On our pavement robot a toothed belt steers each wheel, within reach of fingers and stones from below. Guard the places where it runs on to its pulleys; round the large pulley its smooth back may stay bare.

Datum: the steering axis and the underside of the plate above; x points to the small pulley.

- Small pulley: at x = 215.3, flanges of radius 41.
- Belt: 4 to 16 mm below the plate; its back runs at radius 101 round the steering axis and 40 round the small pulley.
- Large pulley: no flanges; its teeth reach radius 98.6, and its underside lies 17 mm below the plate.
- A leg under the large pulley turns with it and reaches radius 100.2.
- Tapped M4 holes in the plate: (52.7, ±97.0) and (97.8, ±83.7).
- The motor's mount: floor from 30 mm below the plate, side walls from 12 mm beyond the small pulley's axis, 44 to 56 mm to each side of it. To tension the belt, mount and small pulley slide 3 mm each way along x.
- The hull: outside radius 164 round the steering axis, its top lies 20 mm below the plate.

It gets wet and salty. We need 400 a year.

A flat tray under the belt with a wall outside each span closes the nips from below and from the side. That is one blank and two folds, so I laser-cut it from 1.5 mm 5052 and anodise it against salt.

The tray's top lies 18 mm below the plate, 2 mm under the belt. Its underside clears the hull by 0.5 mm. The walls follow the spans, which lean 16.5 degrees to the line between the pulleys, and stand 17.5 mm outside the belt's back. That leaves room for the spacers on the four screws. Their top edges end 1.5 mm short of the plate, too little for a finger.

An opening of radius 102 clears the belt by 1 mm and the turning leg by 1.8. It leaves a slot of 3.4 mm to the large pulley's teeth, and the belt runs 3.5 mm above the tray's underside; behind so narrow a slot, ISO 13857 wants only 2 mm. Radius 104 would clear the leg by nearly 4, but its slot of 5.4 mm would let a fingertip reach the nip: behind a slot of 4 to 6 mm, the standard wants at least 10 mm.

One of radius 44 clears the small pulley's flanges by 3, as much as the motor slides. Tray and walls end at 198 mm along the span, which leaves the mount's side walls 4.2 mm for their 3 mm toward the wheel. At 200 mm, the arms' ends would stop them after 2.1. Both openings run out at the tray's ends, so the guard is a web with two pairs of arms.

The model, in CadQuery:

```python
"""Belt guard. z = 0 lies on the steering axis, 298 below the underside of the plate; z points up."""

import math
import cadquery as cq

DECK_TOP = 312
DECK_T = 2
BELT_PITCH = 8
PITCH_LINE = 0.686
DISC_TEETH, PULLEY_TEETH = 78, 30
DISC_R = DISC_TEETH * BELT_PITCH / (2 * math.pi) - PITCH_LINE
PULLEY_R = PULLEY_TEETH * BELT_PITCH / (2 * math.pi) - PITCH_LINE
BELT_CENTRES = 215.3
BELT_LEAN = math.degrees(math.asin((DISC_R - PULLEY_R) / BELT_CENTRES))
GUARD_T, GUARD_DROP, GUARD_WALL, GUARD_ROOM = 1.5, 18, 18, (102, 44)
GUARD_OUT, GUARD_ENDS, GUARD_POST_OUT, GUARD_POST_ALONG = 120, (-20, 198), 108, (23, 70)  # across and along a span of the belt
FRAME_TOP, PLATE_T = DECK_TOP - DECK_T, 12
PLATE_Z = FRAME_TOP - PLATE_T


def sin(degrees):
    return math.sin(math.radians(degrees))


def cos(degrees):
    return math.cos(math.radians(degrees))


def level(z):
    return cq.Workplane("XY", origin=(0, 0, z))


def bend_radius(thickness):
    return 4 if thickness >= 3 else 2


def flipped(points):
    return [(x, -y) for x, y in points]


def turned_about(points, angle, centre=(0, 0)):
    """Points of a frame that is turned by angle and lies at centre."""
    return [(centre[0] + x * cos(angle) - y * sin(angle), centre[1] + x * sin(angle) + y * cos(angle)) for x, y in points]


CLEARANCE = {3: 3.4, 4: 4.5, 5: 5.5, 6: 6.6, 8: 9}


def both_spans(points):
    """Points along and across one span of the belt, and their images on the other."""
    points = turned_about(points, -BELT_LEAN)
    return [*flipped(points), *points[::-1]]


GUARD_Z = PLATE_Z - GUARD_DROP - GUARD_T
GUARD_POSTS = both_spans([(along, GUARD_POST_OUT) for along in GUARD_POST_ALONG])


def make_belt_guard():
    """A tray under both spans, to keep fingers and stones out of the nips; round the large pulley (DISC) the belt's smooth back is bare."""
    (start, end), edge = GUARD_ENDS, GUARD_OUT - 5
    inner = bend_radius(GUARD_T)
    outer = inner + GUARD_T
    span = cq.Plane(
        origin=(0, 0, 0),
        xDir=(sin(BELT_LEAN), cos(BELT_LEAN), 0),
        normal=(cos(BELT_LEAN), -sin(BELT_LEAN), 0),
    )
    wall = (
        cq.Workplane(span)
        .workplane(offset=start)
        .moveTo(edge - 5, GUARD_Z)
        .lineTo(GUARD_OUT - outer, GUARD_Z)
        .tangentArcPoint((GUARD_OUT, GUARD_Z + outer), relative=False)
        .lineTo(GUARD_OUT, GUARD_Z + GUARD_WALL)
        .lineTo(GUARD_OUT - GUARD_T, GUARD_Z + GUARD_WALL)
        .lineTo(GUARD_OUT - GUARD_T, GUARD_Z + outer)
        .tangentArcPoint((GUARD_OUT - outer, GUARD_Z + GUARD_T), relative=False)
        .lineTo(edge - 5, GUARD_Z + GUARD_T)
        .close()
        .extrude(end - start)
    )
    guard = (
        level(GUARD_Z)
        .polyline(both_spans([(start, edge - 30), (start, edge), (end, edge), (end, edge - 30)]))
        .close()
        .extrude(GUARD_T)
        .union(wall)
        .union(wall.mirror("XZ"))
    )
    for x, radius in zip((0, BELT_CENTRES), GUARD_ROOM):
        guard = guard.cut(level(GUARD_Z).center(x, 0).circle(radius).extrude(GUARD_T))
    return guard.cut(level(GUARD_Z).pushPoints(GUARD_POSTS).circle(CLEARANCE[4] / 2).extrude(GUARD_T))


result = make_belt_guard()
```
